The lifting beam of a balanced arm swings from 31° below level to 32° above it. This is its main member. Distances run outward from the inner pivot, on the beam's centre line.

- Inner end: two steel side plates, 80 mm apart, carry the pivot and reach to 190 mm
- Outer pivot at 1,000 mm: a cross boss 42 mm in diameter; its M6 set screw is turned from below
- Lift cylinder: two lugs, 66.6 mm over their outsides, with their eye at 653 mm; their upper edges run from 543 to 686 mm and lie 50 mm below the centre line, the eye 125 mm below
- Hose clips on top: M4 screws at 450 and 750 mm, 13 mm off the middle
- A 25 mm rod runs parallel above, its axis as near as 72 mm; at the bottom of the lift the 42 mm cross boss at its outer end lies over this beam at 957 mm, its axis 73 mm above the centre line
- An upright plate stands 57 mm beyond the outer pivot
- Loads: 1.1 kN down at the outer pivot, 6.7 kN along the beam at the eye, 210 N m of twist
- 60 a year

Bending is mild here. The cylinder's push at the eye gives 6.65 kN × 125 mm = 830 N m, against 380 N m from the load, so some 450 N m remains with the beam level. At the ends of the swing the load's share falls to 320 N m, and at most some 510 N m remains. Twist decides the section, and a closed box resists it best.

A standard 80 × 100 × 4 mm box in S235 sees under 20 MPa and twists by about 1 mrad per metre. It fits between the side plates and onto the lugs, and at the top of the lift it stays 9 mm below the rod. At the bottom the rod's boss is the nearer: 73 − 21 − 50 leaves just 2 mm above the tube, so the box can't be higher, and nothing may stand on it there.

The tube is sawn to 962 mm, from 68 to 1,030 mm. The outer end needs wall round the boss, yet its corners must pass the upright plate; 30 mm beyond the pivot leaves nearly 5 mm.

The 42.4 mm holes for the boss are cut in line through both walls with a hole saw. A 10 mm hole below lets the key reach the set screw, and two M4 threads on top take the clips.

The model, in build123d:

```python
"""Beam tube."""

from functools import cache
from build123d import *

Y = Vector(0, 1, 0)
WELD_GAP = 0.4  # a tube's play in the hole that it is welded into
TUBE_WALL = 4
TUBE_R = 8
CLIP_SCREW = 25
BAR_L = 1000
BEAM_W, BEAM_H, BEAM_FROM, BEAM_OVER = 80, 100, 68, 30  # its ends keep 4 or more from the rod above and the upright plate at the top of the lift
BOSS_D = 42
BEAM_CLIPS_AT, BEAM_CLIP_SIDE = (450, 750), -38


def seat(at, way, across=None):
    """A place whose z axis points the given way."""
    return Plane(origin=at, z_dir=way, x_dir=across).location


def box_section(w, h, wall, r):
    with BuildSketch() as section:
        RectangleRounded(w, h, r)
        if r > wall:
            RectangleRounded(w - 2 * wall, h - 2 * wall, r - wall, mode=Mode.SUBTRACT)
        else:
            Rectangle(w - 2 * wall, h - 2 * wall, mode=Mode.SUBTRACT)
    return section.sketch


@cache
def make_beam_tube():
    with BuildPart() as beam:
        extrude(Plane.YZ.offset(BEAM_FROM) * box_section(BEAM_W, BEAM_H, TUBE_WALL, TUBE_R), BAR_L + BEAM_OVER - BEAM_FROM)
        with Locations(seat((BAR_L, 0, 0), Y)):
            Hole((BOSS_D + WELD_GAP) / 2, BEAM_W)
        with Locations((BAR_L, 0, -BEAM_H / 2)):
            Hole(10 / 2, TUBE_WALL + 1)  # for the key of the pin's set screw
        with Locations(*[(x, BEAM_CLIP_SIDE + CLIP_SCREW, BEAM_H / 2) for x in BEAM_CLIPS_AT]):
            Hole(4 / 2, TUBE_WALL + 1)  # tapped
    return beam.part


result = make_beam_tube()
```
